A grain mill's outer covers hold the ends of its gap-adjusting rod, so they must not shift on the side plates. Your part joins cover to plate, two on each side: 80,000 a year.

Measure from the plate's inner face, outward. The plate fills 0 to 1.5 mm and has a 9 mm hole. The cover fills 12 to 13.2 mm and has a 6 mm hole; an M4 x 6 screw with an 8 mm head comes from outside and must clamp it.

In the worst case one post takes a whole side's 250 N, sideways at the cover. Gear teeth turn 7.8 mm from the post's axis, outside the plate. Inside, a bush flange comes within 6 mm of the axis and a roller's end runs 1.75 mm from the plate. The post stays in the plate for good, and there is no welding. Flour dust gets everywhere.

The cover has to be located as well as held, and a screw in a clearance hole would let it creep. So the post ends in a dowel, 5.94 mm in the 6 mm hole. It is 1.1 mm high, 0.1 less than the cover's thickness, so the screw head clamps the sheet and not the dowel.

The body is 14 mm across, which clears the gear teeth by 0.8 mm and gives a broad shoulder on the plate. A 9 mm tail passes through and is riveted over inside to a head 10.5 mm across and 0.6 mm high, clear of flange and roller. Bending at the tail is about 250 N x 12 mm over 72 mm³, or 42 MPa.

At 80,000 a year cold heading beats turning. Stainless 304 needs no plating against damp flour. The M4 thread is 7 mm deep from the dowel's tip, more than the screw's reach, and the drill stops 4 mm short of the plate's inner face, so the riveted end stays solid.

The part in OpenSCAD (millimetres):

```openscad
// Standoff.

$fn = 96;

M4 = 4;
M4_PITCH = 0.7;
PLATE_T = 1.5;
// standoffs, riveted into the side plates
POST_D = 14;
POST_L = 12;
POST_TAIL = 9;
POST_HEAD = [10.5, 0.6];  // diameter, height
// their ends dowel the covers, which carry the adjusting rod
DOWEL_D = 6;
DOWEL_L = 1.1;
POST_TAP = 7;
PLAY = 0.06;

eps = 0.01;

// The room of a blind M4 thread, drilled three pitches deeper.
module tapped_hole(depth) {
    drilled = depth + 3 * M4_PITCH;
    translate([0, 0, -drilled])
        cylinder(d = M4 - M4_PITCH, h = drilled + eps);
    translate([0, 0, -depth])
        cylinder(d = M4, h = depth + eps);
}

module post() {
    difference() {
        union() {
            translate([0, 0, -POST_HEAD[1]])
                cylinder(d = POST_HEAD[0], h = POST_HEAD[1]);
            translate([0, 0, -eps])
                cylinder(d = POST_TAIL, h = PLATE_T + 2 * eps);
            translate([0, 0, PLATE_T])
                cylinder(d = POST_D, h = POST_L - PLATE_T);
            translate([0, 0, POST_L - eps])
                cylinder(d = DOWEL_D - PLAY, h = DOWEL_L + eps);
        }
        translate([0, 0, POST_L + DOWEL_L])
            tapped_hole(POST_TAP);
    }
}

post();
```
